Status lights inside a robot's housing must be visible as small dots on its flank, without letting splashes in. From the flat inner face of the wall, which is 2.6 mm thick, a 1.55 mm hole leads out, while the lamp sits at the edge of a circuit board 2.4 mm further in, on the hole's axis. A rubber seal ends 1.6 mm to one side of that axis, and 80,000 pieces a year are required.

The pipe has to fill the hole, catch light from a lamp it cannot touch, and be sealed from behind. Clear PC, injection moulded and parted under the head, does that in one piece.

The shank is 1.4 mm across, which leaves 0.15 mm in the hole for easy fitting. It is about 2.7 mm long and stands 0.1 mm proud of the flank, so the dot can be seen from the side; a 0.15 mm chamfer takes off its edge.

The head is 2.6 mm across. It stops the pipe against the wall, gives a ring for the adhesive that seals it, and keeps 0.3 mm from the rubber beside it. It is 1.4 mm long, which brings its face to 1 mm from the board's edge, close enough to collect the light and still clear when the housing is closed.

CAD program (build123d, mm):

```python
"""Light pipe. Carries a side light through the flank; z points out."""

import math
from build123d import *

SEAM_Z = 33.7
HALF_W = 26.1
FLANK_LEAN = 3.9
BUTTON_Z = 60.3
LIGHT_D = 1.4
PAD_X = 21.7  # flat inside each flank, for button and lights
ON_FLOOR = (Align.CENTER, Align.CENTER, Align.MIN)
HANGING = (Align.CENTER, Align.CENTER, Align.MAX)


def tan(degrees):
    return math.tan(math.radians(degrees))


def flank_x(z):
    return HALF_W - abs(z - SEAM_Z) * tan(FLANK_LEAN)


with BuildPart() as pipe:
    Cylinder(LIGHT_D / 2, flank_x(BUTTON_Z) - PAD_X + 0.1, align=ON_FLOOR)
    chamfer(pipe.edges().sort_by(Axis.Z)[-1], 0.15)
    Cylinder(1.3, 1.4, align=HANGING)

result = pipe.part
```
